Behind the main spar of a drone's centre wing runs a second, lighter one. It keeps the ribs in line and stops the removable outer wings from twisting.
- Straight, from one end of the centre wing to the other: 1,500 mm.
- Passes through twelve ribs and is bonded to them; the outermost are flush with its ends.
- The skins leave about 25 mm of height where it runs.
- At each end a pin of 12 mm diameter, fixed to the outer wing, slides 51 mm into it, by hand and without tools.
- Each pin presses up or down with up to 100 N in a 3 g pull-up.
- Sea air; 60 a year.

The pin decides the bore. With 12.4 mm, a 12 mm pin slides in by hand and has only 0.2 mm of play all round. A wall of 0.8 makes the tube 14 mm outside, well within the 25 mm between the skins.

The load is small. Even if the whole 100 N acted over the pin's 51 mm, the bending moment would be 5.1 N·m. With a section modulus of 104 mm³ that is 49 MPa, a tenth of what 7075-T6 yields at.

So it is a plain drawn tube, sawn to 1,500 mm and anodised, with no holes: the ribs are glued on, and the pins need none. It weighs about 140 g. A solid rod would leave the pins nowhere to go.

CAD program (CadQuery, mm):

```python
"""Rear spar."""

import cadquery as cq

CENTRE_HALF = 750
REAR_SPAR = (212, 9, 14, 0.8)


def tube(d, wall, start, end):
    """A length of tube along z."""
    return (
        cq.Workplane("XY")
        .workplane(offset=start)
        .circle(d / 2)
        .circle(d / 2 - wall)
        .extrude(end - start)
    )


result = tube(*REAR_SPAR[2:], -CENTRE_HALF, CENTRE_HALF)
```
